A 117 g robot walks by swinging two of these round a common shaft. They come over the head, land in front, lift the robot's front and set it down further on. Each robot has a pair, so 40,000 a year.

Datum is the shaft's axis, 65.8 mm above the table. No point may come further than 80 mm from it. The part sits against a coupler with two bosses, 5.4 mm across, centred 3.6 mm above and below the axis along the part's length. Each has a blind hole, 1.9 mm wide and 5.6 mm deep, for a 2.3 x 8 screw. The robot's hands come within 1.5 mm of the seat's plane, so nothing may stand out on that side.

The pair carries about 0.6 N at landing. The motor can give 25 mN m running, of which dragging the robot takes 13. Children will also push the lower end sideways with 5 N.

After the drag, 12 mN m is left for lifting 0.6 N, so the contact may lie at most 20 mm ahead of the shaft. A straight stick of 72 mm would land 29 mm ahead. I give the arm a rocker foot instead, of 46 mm radius about a point 26 mm below the axis. It lands at 40 degrees with a lever of 17 mm and then rolls. The reach of 72 mm lifts the shaft by 6 mm.

It is flat on both faces, cut by laser from 3 mm plywood. With 3 mm under its head, an 8 mm screw enters the boss by 5 mm and does not bottom in the 5.6 mm hole. The holes are 2.5 mm.

The shank is 15 mm wide. The 5 N push gives about 340 N mm at the lower hole, or 18 MPa on the 12.5 mm of wood left there, which wants the face grain along the shank. The foot is 61 mm across, with rounded tips.

CAD program (FreeCAD, mm):

```python
"""Arm. An anchor that hangs from the origin: a straight shank and a rocker foot."""

from math import radians, tan
import FreeCAD as App
import Part
from FreeCAD import Vector

PLY = 3
CLEAR_D = 2.5
ARM_REACH = 72
SHANK_W, SHANK_TOP, SHANK_R = 15, 9, 6.5
RIM_R = 46
FOOT_ROOT, FOOT_RISE, FOOT_ROOT_R, FOOT_TIP_R = 59, 11, 2.5, 3.5
ARM_SCREW_PITCH = 7.2


def corner(solid, x, y):
    upright = [e for e in solid.Edges if e.BoundBox.ZLength > PLY / 2]
    return min(upright, key=lambda e: e.CenterOfMass.distanceToPoint(Vector(x, y, PLY / 2)))


rim = Part.makeCylinder(RIM_R, PLY, Vector(0, RIM_R - ARM_REACH, 0))
rise = RIM_R * tan(radians(FOOT_RISE))
points = [
    Vector(-SHANK_W / 2 - RIM_R, rise - FOOT_ROOT, 0),
    Vector(-SHANK_W / 2 - RIM_R, -2 * ARM_REACH, 0),
    Vector(SHANK_W / 2 + RIM_R, -2 * ARM_REACH, 0),
    Vector(SHANK_W / 2 + RIM_R, rise - FOOT_ROOT, 0),
    Vector(SHANK_W / 2, -FOOT_ROOT, 0),
    Vector(-SHANK_W / 2, -FOOT_ROOT, 0),
]
below = Part.Face(Part.makePolygon(points + points[:1])).extrude(Vector(0, 0, PLY))
foot = rim.common(below)
shank = Part.makeBox(SHANK_W, FOOT_ROOT + SHANK_TOP, PLY, Vector(-SHANK_W / 2, -FOOT_ROOT, 0))
arm = foot.fuse(shank).removeSplitter()

arm = arm.makeFillet(FOOT_TIP_R, [corner(arm, side * RIM_R, -FOOT_ROOT) for side in (-1, 1)])
arm = arm.makeFillet(FOOT_ROOT_R, [corner(arm, side * SHANK_W / 2, -FOOT_ROOT) for side in (-1, 1)])
arm = arm.makeFillet(SHANK_R, [corner(arm, side * SHANK_W / 2, SHANK_TOP) for side in (-1, 1)])

for side in (-1, 1):
    arm = arm.cut(Part.makeCylinder(CLEAR_D / 2, PLY + 2, Vector(0, side * ARM_SCREW_PITCH / 2, -1)))

result = arm
Part.show(result)
```
